The forearm joins a robot's elbow to its wrist reducer, must pass a 320 mm square opening, and at worst is bent by 8.4 kN m at its root and twisted by 2.7 kN m; 300 are made a year. From its root face, the elbow has a 170 bore 28 deep, 16 M10 threads on a 250 circle and a 10 mm dowel 104 below the axis, while the reducer seats at 524 with a flange of 268, a spigot 210 by 30 and 20 M8 screws in four groups on a 244 circle. To set the wrist's zero, an 8 mm mastering pin passes through the reducer's flange into a reamed hole 12 deep in the forearm, 117 from the axis and level with it, on the left seen from the elbow. A 60 mm shaft runs through the middle, in a 55 x 90 x 18 bearing that is greased from the elbow's side and begins 6 behind the root face, followed by a 60 x 80 x 8 seal, and users fix hose brackets on top at 142 and 292, each with two M8 screws 72 apart.

Both ends are wide and the middle may be slim, so I draw a bell, a tube and a drum, in one cored sand casting. The tube is 168 outside with an 11 mm wall. Its section modulus is 200 cm³, and 8.4 kN m gives 42 MPa, so grey iron is strong enough, and it is stiff and cheap to cast.

The root flange is 282 across, the widest place, and clears the opening. Its 16 screws see at most 8.4 kN each from bending. A spigot centres it in the elbow, and the dowel's free end enters a slot that points to the axis, so only the angle is fixed.

The shaft's bearing sits in the spigot and root flange, between a shoulder and a circlip, with the seal's seat just beyond, so grease stays on the elbow's side. Two cast saddles give the brackets flat ground and enough depth for blind M8 threads. Both ends are turned, and the outside is painted as cast.

The model, in CadQuery:

```python
"""Forearm. Its axis is z, with the root face at z = 0 and the reducer's seat at z = 524; the brief's top is +y."""

from math import cos, hypot, radians, sin, tan
import cadquery as cq


def far(y, x=0, z=0):
    return cq.Plane((x, y, z), (1, 0, 0), (0, 1, 0))


def polar(r, angle):
    return (r * cos(radians(angle)), r * sin(radians(angle)))


def ring(r, count, start=0):
    return [polar(r, start + 360 * k / count) for k in range(count)]


def groups(r, count, step, middles):
    return [polar(r, a + step * (k - (count - 1) / 2)) for a in middles for k in range(count)]


def grid(xs, ys):
    return [(x, y) for x in xs for y in ys]


M8_PITCH, M8_CORE = 1.25, 6.8
M10_CLEAR = 11
LEAD_IN = 0.8  # chamfer at the mouth of every seat
SLIP = 0.04  # play of the dowel across its slot
TIGHT = 0.02  # taken off a seat that a bearing's outer ring is pressed into (N7)
DOWEL = (10, 24)  # clocks the forearm on the elbow: diameter, length
DOWEL_SLOT, DOWEL_DEPTH = (DOWEL[0] + 3, DOWEL[0] + SLIP), 13  # takes its free end: length and width, depth
ZERO_PIN = 8
J4_ZERO = (117, 0)
J4_FLANGE_R, J4_TAIL_R = 134, 105
J4_SCREWS = groups(122, 5, 9.5, (45, 135, 225, 315))

ROOT_R, ROOT_T, ROOT_SPIGOT, ROOT_SCREWS = 141, 22, (170, 15), ring(125, 16)
ROOT_DOWEL, ROOT_PILOT_R = polar(104, 270), ROOT_SPIGOT[0] / 2 - 0.07  # the forearm's spigot has play for a milled seat
FOREARM_R, FOREARM_WALL, J4_SEAT = 84, 11, 524
SADDLES, SADDLE_TOP = (142, 292), 90
BELL_R = 113  # outside it the back of the root flange is turned, for the screws' heads
ROOT_BEARING, ROOT_SEAL, ROOT_BEARING_Z = (55, 90, 18), (60, 80, 8), -6
ROOT_CLIP = (92, ROOT_BEARING_Z - 2.6, 2.6)  # groove for an SB 90 circlip behind that bearing


def spun(profile):
    """Revolves a profile of corners (radius, z) or (radius, z, fillet) about z. The first corner is sharp."""
    corners = [cq.Vector(p[0], p[1]) for p in profile]
    sketch = cq.Workplane("XZ").moveTo(corners[0].x, corners[0].y)
    for k in range(1, len(profile)):
        here = corners[k]
        if len(profile[k]) == 2:
            sketch = sketch.lineTo(here.x, here.y)
            continue
        r = profile[k][2]
        a = (corners[k - 1] - here).normalized()
        b = (corners[(k + 1) % len(corners)] - here).normalized()
        half = a.getAngle(b) / 2
        start, end = here + a * (r / tan(half)), here + b * (r / tan(half))
        middle = here + (a + b).normalized() * (r / sin(half) - r)
        sketch = sketch.lineTo(start.x, start.y).threePointArc((middle.x, middle.y), (end.x, end.y))
    return sketch.close().revolve(360, (0, 0, 0), (0, 1, 0))


def blind(face, points, d, depth, core_d, deep):
    """Blind holes into a face, with the deeper and narrower drill that goes first."""
    tip = deep + core_d / 2 / tan(radians(140 / 2))
    cutter = spun([(0, 0), (d / 2, 0), (d / 2, -depth), (core_d / 2, -depth), (core_d / 2, -deep), (0, -tip)]).val()
    return cq.Workplane(face).pushPoints(points).eachpoint(lambda place: cutter.moved(place), True)


def tapped(face, points, depth):
    return blind(face, points, 8, depth, M8_CORE, depth + 2 * M8_PITCH)


FOREARM_OUTSIDE = [(ROOT_PILOT_R - LEAD_IN, -ROOT_SPIGOT[1]), (ROOT_PILOT_R, LEAD_IN - ROOT_SPIGOT[1]), (ROOT_PILOT_R, 0), (ROOT_R - 1, 0), (ROOT_R, 1), (ROOT_R, ROOT_T),
                   (BELL_R + 2, ROOT_T), (BELL_R + 2, ROOT_T + 3), (BELL_R, ROOT_T + 3), (111, 38, 40), (FOREARM_R, 92, 110), (FOREARM_R, 446, 22), (J4_FLANGE_R, 462, 12), (J4_FLANGE_R, J4_SEAT)]


def forearm_skin():
    skin = spun([(0, -ROOT_SPIGOT[1]), *FOREARM_OUTSIDE, (0, J4_SEAT)])
    for z in SADDLES:
        saddle = (
            cq.Workplane(far(55, 0, z))
            .sketch().rect(108, 48).vertices().fillet(10).finalize()
            .extrude(SADDLE_TOP - 55, taper=4)
            .faces(">Y").edges().fillet(3)
        )
        # the seam between the saddle and the tube
        skin = skin.union(saddle).edges().filter(
            lambda e: all(
                abs(hypot(p.x, p.y) - FOREARM_R) < 0.01 and p.y > 55 and abs(p.z - z) < 25
                for p in (e.positionAt(0), e.positionAt(0.5), e.positionAt(1))
            )
        ).fillet(4)
    return skin


def forearm_room():
    inside = FOREARM_R - FOREARM_WALL
    return spun([(0, -ROOT_SPIGOT[1] - 6), (34, -ROOT_SPIGOT[1] - 6), (34, 30), (92, 30, 8), (inside, 88, 110), (inside, 452, 26), (110, 472, 6), (110, 486, 4), (102, 494), (102, J4_SEAT + 6), (0, J4_SEAT + 6)])


def root_bore():
    """Seats of the root's bearing and seal, with the circlip's groove."""
    mouth, bearing_r, seal_r = -ROOT_SPIGOT[1], (ROOT_BEARING[1] - TIGHT) / 2, ROOT_SEAL[1] / 2
    shoulder = ROOT_BEARING_Z + ROOT_BEARING[2]
    clip_r, clip_z, clip_t = ROOT_CLIP[0] / 2, ROOT_CLIP[1], ROOT_CLIP[2]
    end = shoulder + ROOT_SEAL[2] + 3
    return spun([(0, mouth), (bearing_r + LEAD_IN, mouth), (bearing_r, mouth + LEAD_IN),
                 (bearing_r, clip_z), (clip_r, clip_z), (clip_r, clip_z + clip_t), (bearing_r, clip_z + clip_t),
                 (bearing_r, shoulder), (seal_r + LEAD_IN, shoulder), (seal_r, shoulder + LEAD_IN), (seal_r, end), (0, end)])


def j4_bore():
    return spun([(0, J4_SEAT), (J4_TAIL_R + LEAD_IN, J4_SEAT), (J4_TAIL_R, J4_SEAT - LEAD_IN), (J4_TAIL_R, J4_SEAT - 36), (0, J4_SEAT - 36)])


j4_face = cq.Plane((0, 0, J4_SEAT), (1, 0, 0), (0, 0, 1))

root_screws = cq.Workplane("XY").pushPoints(ROOT_SCREWS).circle(M10_CLEAR / 2).extrude(ROOT_T)
# The dowel's slot points to the pilot, so that it clocks the piece whatever their distance.
root_dowel = cq.Workplane("XY").pushPoints([ROOT_DOWEL]).slot2D(*DOWEL_SLOT, 90).extrude(DOWEL_DEPTH)
j4_screws = tapped(j4_face, J4_SCREWS, 20)
# For the mastering pin, which passes from one link into the next only when their axis stands at zero
zero = blind(j4_face, [J4_ZERO], ZERO_PIN, 12, ZERO_PIN - 0.3, 12 + 1.5)
saddle_screws = tapped(far(SADDLE_TOP), grid((-36, 36), [-z for z in SADDLES]), 10)

forearm = (
    forearm_skin()
    .cut(forearm_room())
    .cut(root_bore())
    .cut(j4_bore())
    .cut(root_screws)
    .cut(root_dowel)
    .cut(j4_screws)
    .cut(zero)
    .cut(saddle_screws)
)

result = forearm
```
